- Four posts carry the lift-off upper body of a patrol robot, about 10 kg, above its deck.
- Heights are from the deck's top; the top plate's underside is at 687.5 mm.
- Deck: a 9 mm hole under the post's middle, and an 8 mm dowel, 14 mm to one side, that stands up 11.2 mm.
- Top plate: a 6 mm pin on the post's middle hangs down 11.2 mm. It must find its way in when the body is lowered by hand.
- Cross bars are screwed on with M6 at 243.2 mm on every post, and at 334.1 mm on the rear pair. Their height must not depend on how they are held during tightening. Through them the posts also carry the black lower shell, about 5 kg with its fittings and the bars.
- A kerb shakes the body with 2.4 g.
- Dry inside. 240 a year, ideally all alike.

Even under the kerb's shock the four posts share only (10 + 5) × 9.81 × 3.4 = 500 N, so stock aluminium profile, 30 × 30 mm with four slots, is ample, and a saw makes most of the part.

The profile supplies the joints. Its 6.8 mm core takes an M8 thread, 20 mm deep, at the foot. One slot, 8.2 mm wide, straddles the dowel and keeps the post square. At the head the same core receives the 6 mm pin, and a countersink 10 mm across guides it in.

Slot nuts alone would let the bars slide up and down. I therefore drill 6.2 mm holes across the post at 243.2 and 334.1 mm, and the tips of the M6 screws reach into them. Both holes go into every post, so front and rear ones are the same part. The cut length is 687.48 mm.

The model, in build123d:

```python
"""Cage post."""

import math
from build123d import *

HIGH = (Align.CENTER, Align.CENTER, Align.MAX)
SHELL_WALL = 3
SPLIT_Z, SPLIT_SLOPE = 648, 12.5  # the upper body's lower edge at the robot's middle, from the ground, and its rise to the tail in degrees
SHELL_LAP = 18
EAVES_Z = 1044
FENDER_Z1 = 344
THIN_PLATE = 4.76
DECK_Z = FENDER_Z1
DECK_TOP = DECK_Z + THIN_PLATE
CAGE_X = 190
PROFILE = 30
PROFILE_LIP = 2.1
TOP_PLATE_Z = EAVES_Z - SHELL_WALL - THIN_PLATE
POST_HOLE = 6.2
WAIST_BAR_X = CAGE_X + PROFILE / 2
WAIST_SLOT_DOWN = 26
PITCH = {3: 0.5, 4: 0.7, 5: 0.8, 6: 1, 8: 1.25, 10: 1.5, 12: 1.75}


def tan(degrees):
    return math.tan(math.radians(degrees))


def frame_at(origin, z_dir=(0, 0, 1), x_dir=None):
    """A place with its z along z_dir."""
    z = Vector(z_dir).normalized()
    return Plane(origin, x_dir=x_dir or ((0, 0, 1) if abs(z.Z) < 0.5 else (1, 0, 0) if abs(z.X) < 1e-6 else (z.Z, 0, -z.X)), z_dir=z).location


def holes(diameter, places, z, depth):
    """Holes that go down from height z at (x, y), or down from a Location."""
    with Locations(*(p * Pos(0, 0, z) if isinstance(p, Location) else (*p, z) for p in places)):
        Cylinder(diameter / 2, depth, align=HIGH, mode=Mode.SUBTRACT)


def core_of(size):
    return round(size - PITCH[size] + 0.01, 1)


def waist_bar_place(end):
    """The outer corner of the bar on the front (end -1) or rear posts, under the black shell's flange; x points away from the posts."""
    x = end * WAIST_BAR_X
    return Pos(x, 0, SPLIT_Z + (SHELL_LAP - SHELL_WALL) * math.hypot(1, tan(SPLIT_SLOPE)) + x * tan(SPLIT_SLOPE)) * Rot(0, 0, 90 - 90 * end)


def cage_profile():
    """Aluminium profile 30 x 30 with four slots of 8 and a core for M8."""
    face, lip = PROFILE / 2, PROFILE / 2 - PROFILE_LIP
    slot = [(face + 1, 4.1), (lip, 4.1), (lip, 8.3), (10.3, 8.3), (6.3, 4.3)]
    with BuildSketch() as sketch:
        RectangleRounded(PROFILE, PROFILE, 2)
        Circle(core_of(8) / 2, mode=Mode.SUBTRACT)
        for turn in range(0, 360, 90):
            Polygon(*((x, -y) for x, y in slot), *slot[::-1], rotation=turn, align=None, mode=Mode.SUBTRACT)
    return sketch.sketch


CAGE_POST_L, CAGE_TAP, CAGE_LEAD_IN = TOP_PLATE_Z - DECK_TOP, 20, 10
CAGE_FOOT = frame_at((0, 0, 0), (0, 0, -1))
BAR_SCREW_Z = {end: waist_bar_place(end).position.Z - WAIST_SLOT_DOWN for end in (-1, 1)}
POST_HOLES = [frame_at((PROFILE / 2, 0, z - DECK_TOP), (1, 0, 0)) for z in BAR_SCREW_Z.values()]

with BuildPart() as part:
    extrude(cage_profile(), amount=CAGE_POST_L)
    holes(8, [CAGE_FOOT], 0, CAGE_TAP)
    holes(POST_HOLE, POST_HOLES, 0, PROFILE)  # the screws of the bars reach into these, which set their height
    with Locations((0, 0, CAGE_POST_L)):  # a pin of the top plate drops into the core
        CounterSinkHole(core_of(8) / 2, CAGE_LEAD_IN / 2, 3, 90)

result = part.part
```
